Cooling water for a hydrogen furnace leaves a flowmeter in the gas cabinet and must reach a bulkhead elbow. Design the line between them.

Take the mouth of the meter's outlet as datum; it faces down. The elbow's mouth also faces down, 238 mm to the left, 296 mm behind and 818 mm above. Both are compression fittings for 3/8 inch tube (9.525 mm), bored 7.5 mm, with sockets 10 mm deep. A clamp holds the line on the elbow's axis, level with the datum. The back wall is 14 mm behind that axis.

The return line, equally thick, runs level 98 mm below the datum, from 42 to 211 mm left, and rises there in the plane of the elbow's axis. An exhaust pipe crosses with its top 204 mm below the datum.

The water flows at 10 l/min and 0.3 MPa. We need 150 a year.

Both fittings face down, so the line has to drop, cross and climb. I bend it from one length of seamless 304 tube, passivated. With no joint between the two fittings, nothing between them can leak.

The tube is 9.525 mm with a 1 mm wall. Its 7.5 mm bore matches the fittings, so the water meets no step. Pressure hardly loads it: 0.3 x 7.5 / (2 x 1) = 1.1 MPa.

The level runs lie 138 mm below the datum, 40 mm under the return line. That leaves 30 mm between the two tubes and about 60 mm above the exhaust pipe. The route passes outside and below the return's loop, so the lines never cross.

All three bends are 90° at a radius of 24 mm, so one bending tool makes them. The ends stay straight for 124 mm and 942 mm, which leaves the ferrules and the clamp round, straight tube to grip.

The part in OpenSCAD (millimetres):

```openscad
// Water supply pipe.

$fn = 96;
eps = 0.01;

WATER_D = 9.525;
WATER_WALL = 1;
WATER_R = 24;
WATER_Y = 546;
WATER_TOP = 2400;
WATER_X = 140;
WATER_LOW = 1414;
METER_X = 378;
METER_Y = 250;
SOCKET = 10;
METER_BRACKET_Z = [1590, 1710];
WATER_PORT = 98;  // from the meter's middle to the end of its fitting
METER_Z = (METER_BRACKET_Z[0] + METER_BRACKET_Z[1]) / 2;
WATER_LINE = [
    [METER_X, METER_Y, METER_Z - WATER_PORT + SOCKET],
    [METER_X, METER_Y, WATER_LOW],
    [METER_X, WATER_Y, WATER_LOW],
    [WATER_X, WATER_Y, WATER_LOW],
    [WATER_X, WATER_Y, WATER_TOP - 30 + SOCKET]
];

// The pipe starts at the origin, inside the meter's socket, 10 mm above the datum.
points = [for (p = WATER_LINE) p - WATER_LINE[0]];

function unit(v) = v / norm(v);

// A straight run along the line from a to b, between two distances from a.
module run(a, b, from, to, d) {
    u = unit(b - a);
    translate(a + from * u)
        rotate([0, acos(u[2]), atan2(u[1], u[0])])
            cylinder(d = d, h = to - from);
}

// A quarter bend at the corner p, on the way from a to b.
module bend(a, p, b, radius, d) {
    u = unit(p - a);
    v = unit(b - p);
    w = cross(-v, u);
    c = p + radius * (v - u);
    multmatrix([
        [-v[0], u[0], w[0], c[0]],
        [-v[1], u[1], w[1], c[1]],
        [-v[2], u[2], w[2], c[2]],
        [0, 0, 0, 1]
    ])
        rotate_extrude(angle = 90)
            translate([radius, 0])
                circle(d = d);
}

// A solid rod along the points, longer by "over" at both ends.
module rod(points, radius, d, over = 0) {
    last = len(points) - 1;
    for (i = [0 : last - 1]) {
        length = norm(points[i + 1] - points[i]);
        run(points[i], points[i + 1],
            i == 0 ? -over : radius - eps,
            i == last - 1 ? length + over : length - radius + eps,
            d);
    }
    for (i = [1 : last - 1])
        bend(points[i - 1], points[i], points[i + 1], radius, d);
}

module tube(points, d, wall, radius) {
    difference() {
        rod(points, radius, d);
        rod(points, radius, d - 2 * wall, over = 1);
    }
}

tube(points, WATER_D, WATER_WALL, WATER_R);
```
